A lifter's warning devices sit together on the sloping panel of its control box. This plate lies on the panel under their rims. Datum: the middle of the panel's top edge; x to the right, then the distance down the slope.
- Buzzer: body 30 mm, rim 36, at x = -80, 74 down.
- Lamp: body 12 mm, rim 15, at -101, 52 down.
- Rocker switch: body 20 mm, rim 26, at -127, 92 down.
- Voltmeter: body 28 x 16 mm, rim 32 x 20, at -129, 61 down.
- The panel is 1.5 mm sheet with matching holes. Switch and voltmeter have clips that catch 3 mm behind their rims.
- Free area: x from -190 to -15, from 20 to 140 mm down.
- Exposed to spray and slurry.

The clips decide the thickness. They need 3 mm of metal and the panel has 1.5, so on the panel alone switch and voltmeter would rattle. A second sheet of 1.5 mm makes up the difference.

The outline, 104 x 74 mm with 4 mm corners, frames all four devices and leaves at least 4 mm beside every rim. It marks them off as one group, apart from the rest of the panel.

The openings are 0.2 mm larger than the bodies, which the rims cover easily. The devices clamp the plate themselves, two with ring nuts and two with their clips, so it needs no screw holes of its own.

I choose 304 stainless, which stands the slurry bare. The part is flat with through holes only, so laser cutting finishes it, and tumbling takes off the burr that would scratch the panel.

The part in FreeCAD (millimetres):

```python
"""Alarm fascia. The origin is the middle of the panel's top edge."""

import FreeCAD as App
import Part
from FreeCAD import Vector

SHEET = 1.5
BUZZER, LAMP, ROCKER = (-80, 74, 30), (-101, 52, 12), (-127, 92, 20)
METER, METER_W, METER_H = (-129, 61), 28, 16
FASCIA, FASCIA_W, FASCIA_H = (-107, 72), 104, 74


def centred_box(centre, width, height):
    x, down = centre
    return Part.makeBox(width, height, SHEET, Vector(x - width / 2, -down - height / 2, 0))


def panel_holes(devices):
    holes = [Part.makeCylinder(d / 2 + 0.1, SHEET, Vector(x, -down, 0)) for x, down, d in devices]
    holes.append(centred_box(METER, METER_W + 0.2, METER_H + 0.2))
    return holes


part = centred_box(FASCIA, FASCIA_W, FASCIA_H)
corners = [e for e in part.Edges if e.BoundBox.ZLength > SHEET / 2]
part = part.makeFillet(4, corners)
part = part.cut(panel_holes((BUZZER, LAMP, ROCKER)))

result = part
Part.show(result)
```
